At the end of a pool cleaner's sweeping tail, a hard plastic tube sprays water sideways through slots. It needs a soft cover that wipes the walls and keeps the tube from knocking on them.

- The tube tapers from 20.6 to 20.2 mm in diameter over 54 mm, from a shoulder 28 mm across to its open end.
- Slots along this length let water out; the cover must let it through.
- It is pushed on by hand, stays on while the tail whips about, and is replaced when worn.
- The hard end of the tube must not touch the wall when it strikes endways.
- Chlorinated water. One for each cleaner, 40,000 a year.

Open-celled foam wipes, cushions and lets the spray through, so one simple sleeve does the whole job. It is reticulated polyether polyurethane, which withstands water better than the polyester kind. Extruded foam tube won't do, as its closed cells would shut the slots. The sleeve is cored and cut from a block, which needs no mould, and a worn one costs the owner only a push and a pull.

The bore is 19 mm. On a tube of 20.2 to 20.6 mm it is stretched by 1.2 to 1.6 mm, and this grip holds it without glue or a clip.

The sleeve is 58 mm long. Pushed against the shoulder, it stands 4 mm past the tube's end, so a blow endways lands on foam first. The outside is 42 mm, which leaves 11.5 mm of foam all round and 7 mm beyond the 28 mm shoulder. The sleeve therefore reaches a flat wall before the hard shoulder does.

CAD program (OpenSCAD, mm):

```openscad
// Scrubber.

$fn = 96;

SCRUBBER_L = 58;
SCRUBBER_R = 21;
SCRUBBER_BORE = 9.5;
eps = 0.01;

module hole(r, z0, z1) {
    translate([0, 0, z0 - eps])
        cylinder(r = r, h = z1 - z0 + 2 * eps);
}

difference() {
    cylinder(r = SCRUBBER_R, h = SCRUBBER_L);
    hole(SCRUBBER_BORE, 0, SCRUBBER_L);
}
```
